A dark visor covers the eyes of a toy robot's helmet, and a 3 mm lamp behind its middle must shine through it. Measured from the centre of the 38.6 mm dome, the helmet's recess runs from 1.3 to 11.3 mm up, about 33 mm wide at the bottom and 22 mm at the top to its sharp corners, and is 1.1 mm deep from the dome's surface, with a bead round it that stands 0.4 mm proud of the dome; two 2.0 mm holes lie 7 mm either side at 6.3 mm up, level with the lamp, and come out inside the helmet 12.4 mm ahead of the centre. It must sit flush, leave no edge for a child's nails and hold against 70 N, and 200,000 are needed a year.

The lamp calls for a clear plastic tinted dark, and the child for a tough one: smoked PC, moulded.

The visor is a patch of the dome itself, 1.1 mm thick, so it fills the recess and lies flush with the dome, its edge 0.4 mm below the top of the bead. Its outline is 0.1 mm smaller than the recess all round, with rounded corners.

Glue could creep out and show through the tint, so two 1.8 mm posts pass through the helmet and are staked hot from inside. They are moulded about 1.9 mm longer than the hole, which is the plastic that forms a head 3 mm across and 0.7 mm thick. To pull out, both heads would have to shear over π x 1.8 x 0.7 = 4 mm² each, which is 9 MPa at 70 N pulled at the middle, or both posts snap over π x 1.8² / 4 = 2.5 mm² each, which is 14 MPa; PC yields at about 60 MPa in tension. A pull at a corner puts more on one head and is to be tested.

The posts stand 7 mm off the middle, so neither shades the lamp.

The part in CadQuery (millimetres):

```python
"""Visor. Its two posts pass through the helmet and are staked hot; staked=False gives it as moulded.
The dome's centre is at x = y = 0 and z = 52.6; the front faces -y."""

import cadquery as cq

HELMET_R = 19.3
HELMET_Z = 52.6
VISOR_Z, VISOR_TOP = 54, 63.8
VISOR_HALF, VISOR_TOP_HALF = 16.6, 10.9  # to the sharp corners
VISOR_CORNER, VISOR_T = 2.1, 1.1
LAMP_Z = 58.9
STAKE_X, STAKE_Y, STAKE_D, STAKE_HEAD, STAKE_HEAD_H = 7, -12.4, 1.8, 3, 0.7
FAR = 25


def ball(r, z, y=0):
    return cq.Workplane("XY", origin=(0, y, z)).sphere(r)


def visor_patch(shape, outer, inner):
    """The part of the dome behind a shape, between two depths."""
    return shape.intersect(ball(HELMET_R + outer, HELMET_Z)).cut(ball(HELMET_R + inner, HELMET_Z))


STAKES = [(side * STAKE_X, LAMP_Z) for side in (-1, 1)]
STAKE_PROUD = STAKE_HEAD_H * (STAKE_HEAD / STAKE_D) ** 2
staked = True

post_y = STAKE_Y + (0 if staked else STAKE_PROUD)
posts = (
    cq.Workplane("XZ", origin=(0, post_y, 0))
    .pushPoints(STAKES)
    .circle(STAKE_D / 2)
    .extrude(FAR + post_y)
)
if staked:
    heads = (
        cq.Workplane("XZ", origin=(0, STAKE_Y, 0))
        .pushPoints(STAKES)
        .circle(STAKE_HEAD / 2)
        .extrude(-STAKE_HEAD_H)
    )
    posts = posts.union(heads)
posts = posts.intersect(ball(HELMET_R - VISOR_T / 2, HELMET_Z))

blank = (
    cq.Workplane("XZ", origin=(0, -2, 0))
    .polyline([
        (VISOR_HALF, VISOR_Z),
        (VISOR_TOP_HALF, VISOR_TOP),
        (-VISOR_TOP_HALF, VISOR_TOP),
        (-VISOR_HALF, VISOR_Z),
    ])
    .close()
    .extrude(FAR - 2)
    .edges("|Y").edges(">Z").fillet(VISOR_CORNER + 0.4)
    .edges("|Y").edges("<Z").fillet(VISOR_CORNER)
)
visor = visor_patch(blank, 0, -VISOR_T).union(posts)

result = visor
```
